The main switch of a small robot sits at its rear, between two floors 45 mm apart, and this piece holds it upright. From the switch's mounting plane and the lower floor's top: the rocker switch has a 31 × 25 mm rim, snaps into a 28.5 × 22 mm opening in panels of 0.8 to 3 mm, and is centred 22 mm up with its long side level; behind the plane it reaches 26 mm with its tabs. The floor has two M3 holes 13 mm behind the plane, 12 mm to either side of the centre. Pupils may push with 20 N, and 1,500 are needed each year.

A panel and a foot at right angles make a simple folded angle in 2 mm 5052-H32, which is inside the thickness range that the switch's snaps accept. It is laser cut and folded once.

The upright is 40 mm wide and 40 mm high, 5 mm short of the upper floor, and covers the switch's rim on all sides. The opening is 28.7 × 22 mm and starts 11 mm up, clear of the bend. It leaves a strip of 5.6 mm at each side. At its lower edge a 20 N push gives 20 × 11 = 220 N mm on those two strips, about 29 MPa.

The foot is 20 mm deep. Its screws lie under the switch's body, so the bracket is screwed down first and the switch snapped in afterwards.

The part in build123d (millimetres):

```python
"""Switch bracket. The foot on z = 0, the upright's outer face on y = 0."""

from build123d import *

SHEET, BEND_R = 2, 2  # all sheet, and its inside bend radius
BEND = SHEET + BEND_R  # from an outer face to where its bend ends
M3_HOLE = 3.2
SWITCH_Z = 22
SWITCH_BRACKET = (40, 20, 40)
SWITCH_FEET = [(-12, 13), (12, 13)]
ROCKER_SWITCH_CUT_L = 28.5  # cut-out length
ROCKER_SWITCH_CUT_W = 22  # cut-out width


def holes(points, d):
    """A sketch of like holes."""
    with BuildSketch(mode=Mode.PRIVATE) as sketch:
        with Locations(*points):
            Circle(d / 2)
    return sketch.sketch


def rounded(corners, radius):
    """A sketch of a polygon, its corners listed anticlockwise, with one radius or one for each."""
    with BuildSketch(mode=Mode.PRIVATE) as sketch:
        with BuildLine():
            Polyline(*corners, close=True)
        make_face()
        for corner, r in zip(corners, radius if isinstance(radius, list) else [radius] * len(corners)):
            if r:
                fillet(sketch.vertices().sort_by_distance((*corner, 0))[0], r)
    return sketch.sketch


def channel(left, right, high):
    """A sketch of folded sheet seen along its bends: a web on y = 0 between two outer faces, and a leg up at each."""
    outside = rounded([(left, 0), (right, 0), (right, high), (left, high)], [BEND, BEND, 0, 0])
    return outside - rounded([(left + SHEET, SHEET), (right - SHEET, SHEET), (right - SHEET, high), (left + SHEET, high)], [BEND_R, BEND_R, 0, 0])


wide, foot, high = SWITCH_BRACKET
with BuildPart() as bracket:
    with BuildSketch(Plane.YZ):
        add(channel(0, 2 * foot, high))
    extrude(amount=wide / 2, both=True)
    with BuildSketch():
        add(rounded([(-wide / 2, 0), (wide / 2, 0), (wide / 2, foot), (-wide / 2, foot)], [0, 0, 3, 3]))
        add(holes(SWITCH_FEET, M3_HOLE), mode=Mode.SUBTRACT)
    extrude(amount=high, mode=Mode.INTERSECT)
    fillet(bracket.edges().filter_by(Axis.Y).group_by(Axis.Z)[-1], 3)
    with Locations((0, 0, SWITCH_Z)):
        Box(ROCKER_SWITCH_CUT_L + 0.2, 2 * SHEET, ROCKER_SWITCH_CUT_W, mode=Mode.SUBTRACT)  # the cut-out of a 31 x 25 rocker switch

result = bracket.part
```
